Slats of a roller door hook into each other and could slide out sideways. A piece on both ends of every second slat must stop this, and must glide in the guide. Needed: 144,000 a year.

Datum: the slat's mid-height, on the line through its two hinges.

- Hinges lie 38.5 mm above and below. Neighbouring slats turn there by up to 58°, and their outline round the hinge has a radius of 5.5 mm.
- The slat is hollow. Its front is convex, 13.3 mm forward at mid-height: an arc of 90 mm radius with its crest 3.5 mm below mid-height. From 24 mm above mid-height it runs straight, to 6 mm forward at 34 mm. Its back wall is an arc of 95 mm radius, hollow to the rear, 2 mm forward at mid-height and 1.3 mm thick.
- A port for a 2.9 mm tapping screw lies 5.4 mm forward at mid-height.
- The guide's floor is 12 mm from the slat's end.
- Side load is about 30 N, rubbing, dry, outdoors.
- Nothing may show outside the slat's outline.

To stop the neighbours as well, the piece must reach past both hinges. It is a plate 2.5 mm thick and 86 mm tall that follows the slat's outline. Its ends are rounded about the hinges at 4.6 mm, inside the neighbours' 5.5 mm, so they stay hidden at any angle. With both joints covered, a slat without its own piece can't slide out either.

The slat's front falls away more towards its upper hinge than towards its lower one, but the plate is the same both ways. So its front edge stands 1.8 mm behind the slat's crest, and the rib follows it. With 0.6 mm, which is enough for the lower half, the edge would stand up to 0.8 mm outside the slat towards the upper hinge. With 1.8 mm it lies 0.3 mm inside at 29 mm above mid-height, and is all but flush at 34 mm.

It is moulded in PA6, which glides dry and suits this number. Only a narrow rib touches the guide. It stands 5.5 mm from the slat's end, leaving 6.5 mm to the guide's floor, and ramps down over 12 mm at both ends so that it can't catch.

Two pegs, 8 mm long, bear on the inside of the back wall and stop the plate from turning, so one screw is enough. Everything is symmetrical about mid-height, and the same piece fits either end of the slat.

The part in OpenSCAD (millimetres):

```openscad
// End lock. Covers the joints above and below its slat; two pegs bear on the slat's back wall. Fits either end.

$fn = 96;

PITCH = 77;
WALL = 1.3;  // the extruded, double-walled kind of slat
CREST = 13.4;
FRONT_R = 90;
HOLLOW = 2;  // concave face
BACK_R = 95;
PORT = [-5.4, PITCH / 2];
LOCK_T = 2.5;  // plate and glide rib of the end locks
LOCK_H = 5.5;
LOCK_RAMP = 12;

ARC_STEPS = 48;
eps = 0.01;

function polar(r, angle, about = [0, 0]) =
    [about.x + r * cos(angle), about.y + r * sin(angle)];

// Direction of the straight run from round a to round b.
function way(a, b) =
    atan2(b.y - a.y, b.x - a.x) - asin((b[2] - a[2]) / norm([b.x - a.x, b.y - a.y]));

// The outline that runs anticlockwise from round to round: [x, y, radius], negative if hollow.
function belt(rounds) =
    let (
        n = len(rounds),
        ways = [for (i = [0 : n - 1]) way(rounds[i], rounds[(i + 1) % n])]
    )
    [
        for (i = [0 : n - 1])
            let (
                start = ways[(i + n - 1) % n],
                turn = (ways[i] - start + 540) % 360 - 180
            )
            for (k = [0 : ARC_STEPS])
                polar(rounds[i][2], start - 90 + turn * k / ARC_STEPS, rounds[i])
    ];

BACK = [BACK_R - HOLLOW, PITCH / 2];

// Runs on the guide's web; both ends are ramps.
module glide_rib(x, r, sweep, width, reach) {
    height = LOCK_H - LOCK_T;
    foot = width / 2;
    top = width / 2 - height * tan(2);

    intersection() {
        translate([x, 0, LOCK_T]) {
            rotate(180 - sweep / 2)
                rotate_extrude(angle = sweep, $fn = 360)
                    polygon([
                        [r - foot, -eps], [r + foot, -eps],
                        [r + top, height], [r - top, height]
                    ]);
            // round ends
            for (side = [-1, 1])
                rotate(180 + side * sweep / 2)
                    translate([r, 0, -eps])
                        cylinder(h = height + eps, r1 = foot, r2 = top);
        }
        // ramps
        rotate([90, 0, 90])
            linear_extrude(4 * CREST, center = true)
                polygon([
                    [-reach, LOCK_T - eps], [reach, LOCK_T - eps],
                    [reach, LOCK_T],
                    [reach - LOCK_RAMP, LOCK_H], [reach - LOCK_RAMP, LOCK_H + eps],
                    [LOCK_RAMP - reach, LOCK_H + eps], [LOCK_RAMP - reach, LOCK_H],
                    [-reach, LOCK_T]
                ]);
    }
}

half = PITCH / 2;
crest = FRONT_R - CREST + 1.8;  // keeps the front edge inside the slat towards its upper hinge too

module lock() {
    difference() {
        union() {
            linear_extrude(LOCK_T)
                polygon(belt([
                    [0, -half, 4.6],
                    [BACK.x, 0, -BACK_R],
                    [0, half, 4.6],
                    [crest + 6, 0, FRONT_R + 6]
                ]));
            glide_rib(crest, FRONT_R - 1.8, 44, 2, half - 5);
            for (side = [-1, 1])
                translate(concat(polar(BACK_R + WALL + 2.1, 180 + 9 * side, [BACK.x, 0]), -8))
                    cylinder(h = 8 + eps, r1 = 1.8, r2 = 2);
        }
        translate([PORT.x, 0, -eps])
            cylinder(h = LOCK_T + 2 * eps, r = 1.6);
    }
}

lock();
```
